Between a pen's drive wheel and its take-up reel we need a slipping link that works in both directions, carries at least 8 N mm and slips below 20 N mm, also after long storage at -10 to 50 °C. About the common axis, the wheel has a smooth PA6 hub 10.6 mm in diameter and 1.2 high, and the reel has a lug 3.1 mm wide, from 6.3 to 7.8 mm out, inside a drum of 8.6 mm radius that is slit beside the lug; no grease is allowed, and the yearly need is 50,000.

A plastic clutch would relax in store, so this is one piece of stainless 301 spring wire, 0.7 mm thick, which also fits the hub's 1.2 mm height.

It forms an open ring round the hub, with two parallel legs 3.8 mm apart at their centres. Their inner sides are 3.1 mm apart and so lie against the lug. Whichever way the wheel turns, the lug pushes on one leg and eases the ring open, so the slip is alike both ways. The legs end at 8.2 mm, inside the drum.

The ring is bent 14 degrees tighter than it sits, and this sets the grip. Opening it over 30 mm of wire stresses it by 193,000 × 0.35 × 0.244/30 = 550 MPa, which needs hard spring wire and stress relief. The ring's moment on the hub is 193,000 × 0.0118 × 0.244/30 = 18.5 N mm. It touches the hub over 5.3 radians, and dry steel on PA6 has a friction of about 0.15 to 0.4, so I estimate that it slips at 18.5 × (1 - e^(-5.3 × friction)) = 10 to 16 N mm, which is to be tested. Bent 23 degrees tighter, it would have a moment of 30.4 N mm and slip at 17 to 27 N mm, up to 7 over the limit. The model below shows the ring as it sits on the hub. Radii of 1.4 mm lead from the ring into the legs.

CAD program (OpenSCAD, mm):

```openscad
// Friction spring, drawn as it sits on the hub; it is made with the ring bent
// 14 degrees tighter. A wire ring that grips the drive wheel's hub. The reel's
// lug between its legs eases it open, so that it slips either way

$fn = 96;

HUB_R = 5.3;
WIRE = 0.7;
LEG_Y = 1.9;
LEG_END = 8.2;
LEG_R = 1.4;
COIL_R = HUB_R + WIRE / 2;
COIL_GAP = asin((LEG_Y + LEG_R) / (COIL_R + LEG_R));
LEG_X = (COIL_R + LEG_R) * cos(COIL_GAP);

// Points [x, y, angle of the normal] along an arc, without its first point.
// A negative r puts the centre on the side that the normal points to.
function arc(centre, r, from, to, steps) = [
    for (i = [1 : steps])
        let (a = from + (to - from) * i / steps)
        [centre.x + r * cos(a), centre.y + r * sin(a), a]
];

path = [
    [LEG_END, LEG_Y, 90],
    [LEG_X, LEG_Y, 90],
    each arc([LEG_X, LEG_Y + LEG_R], -LEG_R, 90, COIL_GAP, $fn / 4),
    each arc([0, 0], COIL_R, COIL_GAP, 360 - COIL_GAP, $fn),
    each arc([LEG_X, -LEG_Y - LEG_R], -LEG_R, 360 - COIL_GAP, 270, $fn / 4),
    [LEG_END, -LEG_Y, 270]
];

// Round wire swept along a flat path
module wire(path, d) {
    n = $fn;
    last = len(path) - 1;

    points = [
        for (p = path, j = [0 : n - 1])
            let (t = 360 * j / n, out = d / 2 * cos(t))
            [p[0] + out * cos(p[2]), p[1] + out * sin(p[2]), d / 2 * sin(t)]
    ];
    sides = [
        for (k = [0 : last - 1], j = [0 : n - 1])
            let (next = (j + 1) % n)
            [k * n + j, k * n + next, (k + 1) * n + next, (k + 1) * n + j]
    ];
    ends = [
        [for (j = [n - 1 : -1 : 0]) j],
        [for (j = [0 : n - 1]) last * n + j]
    ];

    polyhedron(points = points, faces = concat(sides, ends), convexity = 4);
}

module spring() {
    wire(path, WIRE);
}

spring();
```
